The elbow frame of a sack manipulator has a level rail and an upright, both 50 mm square tube. The lifting boom is hinged at the upright's top and pulls it away from the rail. This part ties the upright back.

Measured from the corner where the rail's top meets the upright's back:
- the rail runs back 368 mm;
- the upright rises 172 mm;
- the boom pulls forward at a height of 150 mm, with up to 3.4 kN.

A 10 mm air hose runs up the top of this part in two wire loops, whose 4 mm legs stand 24 mm apart. It works indoors in dust. The shop's saw can't cut very flat angles. 200 a year.

The pull acts near the upright's top, so the tie should land there too. A slope of 25° starts near the rail's far end and brings the top face to 170 mm, just under the upright's end. The joint then spans 115 to 170 mm, with the 150 mm pull line inside it.

Along the slope the pull is 3.4 / cos 25° = 3.75 kN, only 5 MPa in 50 × 50 × 4 tube. A much smaller section would hold, but this one is the frame's own stock and lies flush with both neighbours. Their rounded corners leave a groove along the sides of both joints, up to 6 mm wide at the outside, so the sides take flare welds, not plain fillets.

The upper end is an ordinary mitre. The foot lies at 25° to the tube's length, flatter than the saw can cut, so it is finished on the mill with the tube on its side. The first 3 mm of its feather edge is cut off.

Two pairs of 4.2 mm holes take the hose loops, and a 5 mm hole underneath vents the closed tube.

The model, in build123d:

```python
"""Frame strut. x runs up the slope in the tube's middle; the top face, at z = 25, would meet the rail's top at x = 0, 365 mm behind the upright's back."""

import math
from build123d import *

DOWN = (Align.CENTER, Align.CENTER, Align.MAX)


def sin(degrees):
    return math.sin(math.radians(degrees))


def cos(degrees):
    return math.cos(math.radians(degrees))


WELD_GAP = 0.2  # round a part that is welded into a hole
VENT_D = 5  # in every closed tube
TUBE, TUBE_WALL, TUBE_R = 50, 4, 6  # square tube of upright and elbow frame
POST_X = 365
STRUT_ANGLE, STRUT_BLUNT = 25, 3
STRUT_RUN = POST_X  # level run of its top face, from the rail's top to the upright's back
STRUT_L = STRUT_RUN / cos(STRUT_ANGLE)
LOOP_WIRE = 4
LOOP_W = 24
LOOP_HOLE_D = LOOP_WIRE + WELD_GAP
STRUT_LOOPS = [130, 310]


def box_section(w, h, wall, r):
    with BuildSketch() as section:
        RectangleRounded(w, h, r)
        RectangleRounded(w - 2 * wall, h - 2 * wall, r - wall, mode=Mode.SUBTRACT)
    return section.sketch


def box_tube(w, h, wall, r, start, end):
    """A length of rectangular tube along x."""
    with BuildPart() as tube:
        with BuildSketch(Plane.YZ.offset(start)):
            add(box_section(w, h, wall, r))
        extrude(amount=end - start)
    return tube.part


def mitre(x, angle, z=0):
    """The plane of a saw cut through (x, 0, z), whose top leans toward +x by angle."""
    return Plane(origin=(x, 0, z), z_dir=(cos(angle), 0, -sin(angle)))


def vent(x, h):
    """What a vent hole takes out of the underside of a tube h high."""
    return Pos(x, 0, 0) * Cylinder(VENT_D / 2, h, align=DOWN, mode=Mode.PRIVATE)


def loop_seats(stations):
    """Where the legs of the hose loops stand in a tube's top wall."""
    return [(x, k * LOOP_W / 2) for x in stations for k in (-1, 1)]


def loop_holes(stations):
    with BuildSketch() as holes:
        with Locations(*loop_seats(stations)):
            Circle(LOOP_HOLE_D / 2)
    return holes.sketch


with BuildPart() as strut:
    add(box_tube(TUBE, TUBE, TUBE_WALL, TUBE_R, STRUT_BLUNT, STRUT_L + TUBE))
    split(bisect_by=mitre(0, STRUT_ANGLE - 90, TUBE / 2), keep=Keep.TOP)
    split(bisect_by=mitre(STRUT_L, STRUT_ANGLE, TUBE / 2), keep=Keep.BOTTOM)
    add(vent(STRUT_L / 2, TUBE), mode=Mode.SUBTRACT)
    extrude(loop_holes(STRUT_LOOPS), amount=TUBE, mode=Mode.SUBTRACT)

result = strut.part
```
